Design the hub for the free-rolling rear wheels of a small car. Distances are from the car's middle.

The axle is a plain 2 mm steel rod ending at 20.0 mm. It turns in a frame plate whose outer face is at 11.9 mm. A loose spacer, 3 mm long and 5 in diameter, lies between plate and hub. I want 0.4 mm of end play there once the hub is pushed home, with no gauge. The hub is fixed to the axle and must cover its end.

It carries a rubber tyre 8 mm wide, with its inner face at 16.9 mm. The tyre's bore is 16.6 mm, with a groove round the middle: 2.6 mm wide at the mouth, 0.9 at the floor, 17.6 in diameter. The tyre must stay on without glue. Worst load is 31 N upward at mid-tyre, from a hand on the car. 40,000 a year, fitted by pupils.

I mould the hub in HDPE, which can stretch over the axle without cracking. The bore is 1.9 mm for the 2 mm rod.

The bore is blind and 4.7 mm deep. The axle's end stops on its floor, which puts the boss at 15.3 mm and leaves the 0.4 mm of play. The floor is 2.7 mm thick to bear the push. Under 31 N, acting 3.25 mm outside the bore's middle, the bore sees about 22 MPa besides its grip, near HDPE's yield: to be tested.

The rim is 17 mm across, so the tyre sits stretched. A bead 18 mm across fills its groove. The seat falls away from the bead at 1 degree to both sides, so the mould can part at the bead without slides.

A rim wall of 1.1 mm and a web of 1.2 mm keep the sections thin and even. The cap and five small studs on the outer face are decoration.

The model, in OpenSCAD:

```openscad
// Rear hub. z runs outward along the axle; z = 0 is the wheel's inner face, 16.9 mm from the car's middle.

$fn = 96;

PLY = 2.5;
REAR_PLAY = 0.4;  // on each side of the rear axle, with both hubs pressed home
GAP = 18.8;  // between the frame's two side plates
SHORT_ROD = 40;
PRESS_BORE = 1.9;
LEAD_IN = 0.3;
SPACER_L = 3;
TYRE_W = 8;
RIM_D = 17;
RIM_WALL = 1.1;
DISH_DEPTH = 2.2;
WEB = 1.2;
BEAD_H = 0.5;  // keeps the tyre on
BEAD_W = 2.6;
BEAD_CREST = 0.9;
BOSS_D = 4;
BOSS_OUT = 1.6;
WEB_R = 0.4;
CAP_D = 3;
CAP_H = 0.4;
STUDS = 5;
STUD_CIRCLE = 6.4;
STUD_D = 1.2;
DRAFT = 1;
SIDE_X = GAP / 2 + PLY;  // outer face of a side plate
HUB_X = SIDE_X + REAR_PLAY + SPACER_L + BOSS_OUT;
HUB_BORE_DEPTH = SHORT_ROD / 2 - (HUB_X - BOSS_OUT);  // the axle's end stops on the bore's floor, which is left thick to bear the push
eps = 0.01;

inside = RIM_D / 2 - RIM_WALL;
slope = tan(DRAFT);
dish_floor = TYRE_W - DISH_DEPTH;
web = dish_floor - WEB;

// The seat of the tyre, from the wheel's inner face to its outer one: it falls away from the bead to both sides.
function rim_seat() =
    let (r = RIM_D / 2, mid = TYRE_W / 2, fall = (TYRE_W - BEAD_W) / 2 * slope)
    [
        [r, 0],
        [r + fall, mid - BEAD_W / 2],
        [r + BEAD_H, mid - BEAD_CREST / 2],
        [r + BEAD_H, mid + BEAD_CREST / 2],
        [r + fall, mid + BEAD_W / 2],
        [r, TYRE_W, LEAD_IN]
    ];

function xy(p) = [p[0], p[1]];
function unit(v) = v / norm(v);

// The arc of radius r that rounds corner p between its neighbours a and b.
function arc(a, p, b, r, steps = 12) =
    let (
        u = unit(a - p),
        v = unit(b - p),
        half = acos(u * v) / 2,
        centre = p + unit(u + v) * r / sin(half),
        start = p + u * r / tan(half) - centre,
        from = atan2(start[1], start[0]),
        turn = (u[1] * v[0] - u[0] * v[1] > 0 ? 1 : -1) * (180 - 2 * half)
    )
    [for (i = [0 : steps]) centre + r * [cos(from + turn * i / steps), sin(from + turn * i / steps)]];

// Corners are [x, y], or [x, y, radius] where they are rounded.
function rounded(points) =
    let (n = len(points))
    [for (i = [0 : n - 1])
        let (p = points[i])
        each len(p) == 2
            ? [p]
            : arc(xy(points[(i + n - 1) % n]), xy(p), xy(points[(i + 1) % n]), p[2])];

module wheel() {
    rotate_extrude()
        polygon(rounded([
            [0, -BOSS_OUT],
            [BOSS_D / 2, -BOSS_OUT],
            [BOSS_D / 2 + (web + BOSS_OUT) * slope, web, WEB_R],
            [inside - web * slope, web, WEB_R],
            [inside, 0],
            each rim_seat(),
            [inside, TYRE_W, LEAD_IN],
            [inside - DISH_DEPTH * slope, dish_floor, WEB_R],
            [0, dish_floor]
        ]));
}

module cap_and_studs() {
    translate([0, 0, dish_floor - eps]) {
        cylinder(h = CAP_H + eps, r1 = CAP_D / 2 + eps, r2 = CAP_D / 2 - CAP_H);
        for (i = [0 : STUDS - 1])
            rotate([0, 0, i * 360 / STUDS])
                translate([STUD_CIRCLE / 2, 0, 0])
                    cylinder(h = CAP_H + eps, r1 = STUD_D / 2 + eps / 2, r2 = STUD_D / 3);
    }
}

module press_bore() {
    sink_r = PRESS_BORE / 2 + LEAD_IN;
    translate([0, 0, -BOSS_OUT - eps]) {
        cylinder(h = HUB_BORE_DEPTH + eps, d = PRESS_BORE);
        cylinder(h = sink_r + eps, r1 = sink_r + eps, r2 = 0);
    }
}

difference() {
    union() {
        wheel();
        cap_and_studs();
    }
    press_bore();
}
```
